Each track of a robot is driven by a hollow wheel whose outer end is open. This part closes it against mud and stones, and comes off to reach the shaft's end screw.

- It lies on a flat steel guard ring, 254 mm outside and 146 mm inside.
- The ring has four 5.5 mm holes on a 164 mm circle. M5 threads in the wheel lie 5 mm behind the ring's outer face.
- The end screw's head stays 7 mm behind that face.
- The track pads' edge runs 4.5 mm outboard of that face. Nothing may stand beyond it, as it sets the vehicle's width.
- The part turns with the wheel at 46 rpm and carries no drive load.
- Forty are needed a year.

A flat disc does this job, because the end screw already sits below the ring's face. I laser-cut it from 4 mm 6061-T6, which stays inside the 4.5 mm allowed and resists stones better than thin sheet.

The diameter is 182 mm. That covers the 146 mm opening with an 18 mm land all round, and leaves 9 mm from each hole's centre to the edge.

Four countersunk M5 screws pass through cover and ring into the wheel, so one set of screws holds both. The countersinks are 2.9 mm deep, and the heads finish flush instead of widening the vehicle. The disc is tumbled and painted.

CAD program (CadQuery, mm):

```python
"""Drive cover."""

import cadquery as cq

CLEAR = {3: 3.4, 4: 4.5, 5: 5.5, 6: 6.6, 8: 9, 10: 11, 12: 13.5}
GUARD_PCD = 164

cover = cq.Workplane("XY").circle(182 / 2).extrude(4)

# Holes for ISO 10642 screws.
cover = (
    cover.faces(">Z")
    .workplane()
    .polarArray(GUARD_PCD / 2, 45, 360, 4)
    .cskHole(CLEAR[5], 2.24 * 5, 90)
)

result = cover
```
